This panel closes the lower nose of an ice resurfacer between two corner panels, below a grille that starts 762 mm above the ice, and is carried by three upright ribs whose front edges lie in one plane, at the centreline and 220 mm to either side, from a height of 480 at the centreline and 520 at the sides up to 745. On each side the corner panel's edge runs through these points (distance from the centreline, height): (372,758), (326,462), (440,452), (500,345), its foot sloping back below 460, and the gap beneath must be covered as well. Two distance sensors with 22 mm bodies look forward at 265 mm to either side, 610 high; the panel meets spray, snow and hands at -10 to 35 °C, and 40 are needed a year.

Forty a year suits one forming tool and a router, so the panel is 4 mm ABS, drawn over a tool and trimmed. The sheet's inner side lies on the tool, which makes that face the accurate one, and it is the face bonded to the ribs.

The upper part is flat and upright, so it lies on all three ribs. It widens from 632 mm near its foot to 732 at the top, following the corner panels with a gap of 6 to 10 mm, and ends 4 mm below the grille.

Below 468 mm the sheet steps back and leans rearward down to 345, where it lies 43 mm behind the face. This lip spreads to 971 mm beneath the corners and follows their sloping edges with a gap of 10 mm. For that the outline's corners, before they are rounded, lie 433 mm from the centreline at 446 high and 490 at 345; at 428 and 478 the lip would stop 15 to 22 mm short and leave that much uncovered. Nothing along the forward pull is undercut, so the part lifts straight off its tool. The two folds, at 468 and 440 high, are rounded, for over a sharp edge the sheet would thin and later crack. The tool has a radius of 8 mm on the upper fold and 12 mm in the lower one; the flat part begins at 472, still below the ribs.

The router cuts two 22.5 mm holes for the sensors, clear of the ribs, and rounds the outline's corners. Holes of 22 mm would leave the 22 mm bodies no clearance.

The model, in CadQuery:

```python
"""Chin panel. Under the grille; its lip runs out beneath the corners.

In the finished part x runs from the centreline to the driver's left, y is the height above the ice, and z points forward from the panel's face.
The skin is first drawn in the machine's own x, which counts forward from the rear axle; CHIN_X is the panel's face there.
"""

import cadquery as cq

WALL = 4
SEAM = 4
TRIM_R = 6
BLEND = 12  # the larger radius of a fold; the wall's other side has WALL less

GRILLE_Z = (762, 922)
CHIN_X, CHIN_HALF, CHIN_SENSORS = 2880, (322, 368), [(-265, 610), (265, 610)]

edge = [(2700, 200), (CHIN_X - 75, 200), (CHIN_X - 22, 440), (CHIN_X, 468), (CHIN_X, 900), (2700, 900)]

chin_skin = (
    cq.Workplane("YZ", origin=(-650, 0, 0))
    .polyline([(z, x - CHIN_X) for x, z in edge])
    .close()
    .extrude(1300)
    # lower and upper fold
    .edges(cq.selectors.NearestToPointSelector((0, 440, -22)))
    .fillet(BLEND - WALL)
    .edges(cq.selectors.NearestToPointSelector((0, 468, 0)))
    .fillet(BLEND)
    .faces("<X or >X")
    .shell(-WALL)
)

half = [(490, 345), (433, 446), (CHIN_HALF[0] - 6, 456), (CHIN_HALF[1] - 2, GRILLE_Z[0] - SEAM)]

# The trim reaches back past the lip, but not to the rear wall of the skin
trim = (
    cq.Workplane("XY", origin=(0, 0, -100))
    .polyline(half + [(-y, z) for y, z in half[::-1]])
    .close()
    .extrude(110)
    .edges("|Z")
    .fillet(TRIM_R)
)

sensors = cq.Workplane("XY", origin=(0, 0, -100)).pushPoints(CHIN_SENSORS).circle(22.5 / 2).extrude(110)

result = chin_skin.intersect(trim).cut(sensors)
```
